We need the last turning part of a welding robot's wrist: it carries the torch, and a pinion drives it. Heights are from the rear face of its bearing's inner ring, toward the tool.

- Bearing: 50 mm bore, 13 mm wide, clamped from behind by a 6 mm nut, M48 × 1.
- Pinion: module 1, 60 teeth, axis 75 mm away, at 17 to 27 mm. The flange needs 90 teeth.
- Seal: 60 mm lip, between 39 and 46 mm.
- Tool face at 51 mm: six M4 on a 46 mm circle, and a 4 mm pin with a collar on the same circle, halfway between two screws. The pin only sets the turn: the torch's mount is centred by a 60.1 mm recess, which reaches 2 mm over the flange's 60 mm end.
- A 19 mm torch cable and a 3 mm lead pass through the middle, and bend behind the flange.

The drive gives 6.5 N m at peak and 600°/s; the load tilts the flange with 10 N m. The gear room is greased. We need 1,200 a year.

Gear, bearing seat, seal track and tool face must all run true to each other, so I make them one piece. It is turned from 42CrMo4 and hobbed. The teeth are induction-hardened, and bearing seat and seal track are then ground in one holding.

At peak the teeth carry 6.5 / 0.045 = 144 N, and 72 N more from the split pinion's spring. The 5.5 mm face of the pinion's wider half takes this easily. A 57 mm shoulder at 13 mm stops the bearing. Behind it the journal steps down to the M48 × 1 thread, with a relief at its end.

The bore is 42 mm at the rear, where the cable needs room to bend. That leaves 4 mm of wall under the bearing. Toward the tool face it narrows to 32 mm, which leaves 5 mm of metal between the bore and the M4 threads.

Eighteen 7.5 mm holes on a 74 mm circle lighten the wheel and let grease through. They stay 3 mm below the tooth roots.

CAD program (CadQuery, mm):

```python
"""Tool flange."""

import math
import cadquery as cq

WRIST = 220
RELIEF = (2, 0.7)
PITCH = {4: 0.7}
TAP_DRILL = {4: 3.3}
PIN_SEAT = (1.5, 1.2)
J6_THINNING = 0.07  # of every tooth, since they are hardened and not ground; the scissor gear takes the play out
J6_MODULE, J6_TEETH = 1, 90
WHEEL_START, WHEEL_END = 17, 27
J6_BEARING = (50, 80, 13)
J6_SEAL = (60, 74, 6)
J6_JOURNAL = J6_BEARING[0]
J6_SEAT = 169
FLANGE_FACE = WRIST - J6_SEAT  # measured from the rear face of the bearing's inner ring
THREAD_D, THREAD_START, THREAD_END = 48, -6, 1.5
EDGE = 0.5  # the chamfer on the square edges


def polar(radius, angle):
    return radius * math.cos(math.radians(angle)), radius * math.sin(math.radians(angle))


def drill(d, depth, core, deep, point=140):
    """A hole of the full diameter, with the drill's core and point going on below it."""
    tip = deep + core / 2 / math.tan(math.radians(point / 2))
    return (
        cq.Workplane("XZ")
        .polyline([(0, 0), (d / 2, 0), (d / 2, -depth), (core / 2, -depth), (core / 2, -deep), (0, -tip)])
        .close()
        .revolve(360, (0, 0, 0), (0, 1, 0))
        .val()
    )


def tooth_gaps(module, teeth, start, end, backlash):
    """What is cut away round involute teeth of 20 degrees, one of them on +x."""
    pitch, angle = module * teeth / 2, math.radians(20)
    base, root, tip = pitch * math.cos(angle), pitch - 1.25 * module, pitch + 1.1 * module

    def half(radius):
        roll = math.acos(min(base / radius, 1))
        return math.degrees((math.pi * module / 2 - backlash) / (2 * pitch) + math.tan(angle) - angle - math.tan(roll) + roll)

    gaps = cq.Workplane("XY", origin=(0, 0, start)).circle(tip + 2).moveTo(*polar(root, -half(root)))
    for k in range(teeth):
        middle = 360 * k / teeth
        if k:
            gaps = gaps.lineTo(*polar(root, middle - half(root)))
        gaps = (
            gaps.threePointArc(polar(pitch, middle - half(pitch)), polar(tip, middle - half(tip)))
            .lineTo(*polar(tip, middle + half(tip)))
            .threePointArc(polar(pitch, middle + half(pitch)), polar(root, middle + half(root)))
        )
    return gaps.close().extrude(end - start)


# (radius, z) along the outside, then back down the bore
thread_r, journal_r, seal_r = THREAD_D / 2, J6_JOURNAL / 2, J6_SEAL[0] / 2
profile = [
    (thread_r - EDGE, THREAD_START),
    (thread_r, THREAD_START + EDGE),
    (thread_r, THREAD_END - RELIEF[0]),
    (thread_r - RELIEF[1], THREAD_END - RELIEF[0]),
    (thread_r - RELIEF[1], THREAD_END),
    (journal_r, THREAD_END),
    (journal_r, J6_BEARING[2]),
    (28.5 - EDGE, J6_BEARING[2]),
    (28.5, J6_BEARING[2] + EDGE),
    (28.5, WHEEL_START),
    (46 - EDGE, WHEEL_START),
    (46, WHEEL_START + EDGE),
    (46, WHEEL_END - EDGE),
    (46 - EDGE, WHEEL_END),
    (31.5, WHEEL_END),
    (31.5, 29 - EDGE),
    (31.5 - EDGE, 29),
    (seal_r, 29),
    (seal_r, FLANGE_FACE - EDGE),
    (seal_r - EDGE, FLANGE_FACE),
    (16 + EDGE, FLANGE_FACE),
    (16, FLANGE_FACE - EDGE),
    (16, 44),
    (18, 39),
    (21, 36),
    (21, THREAD_START + EDGE),
    (21 + EDGE, THREAD_START),
]
flange = cq.Workplane("XZ").polyline(profile).close().revolve(360, (0, 0, 0), (0, 1, 0))

face = cq.Workplane("XY", origin=(0, 0, FLANGE_FACE))

# Tapped holes for the tool's screws
tool_screw = drill(4, 8, TAP_DRILL[4], 8 + 3 * PITCH[4])
flange = flange.cut(face.polarArray(23, 0, 360, 6).eachpoint(lambda loc: tool_screw.moved(loc), True))

# Reamed hole for the dowel, with a counterbore for a diamond pin's collar
tool_dowel = drill(4, 6, 3.8, 7)
flange = flange.cut(face.pushPoints([(0, 23)]).eachpoint(lambda loc: tool_dowel.moved(loc), True))
flange = flange.cut(face.pushPoints([(0, 23)]).circle((4 + PIN_SEAT[0]) / 2).extrude(-PIN_SEAT[1]))

# Windows lighten the wheel and let its grease through
flange = flange.cut(
    cq.Workplane("XY", origin=(0, 0, WHEEL_START))
    .polarArray(37, 0, 360, 18)
    .circle(7.5 / 2)
    .extrude(WHEEL_END - WHEEL_START)
)

flange = flange.cut(tooth_gaps(J6_MODULE, J6_TEETH, WHEEL_START, WHEEL_END, J6_THINNING))

result = flange
```
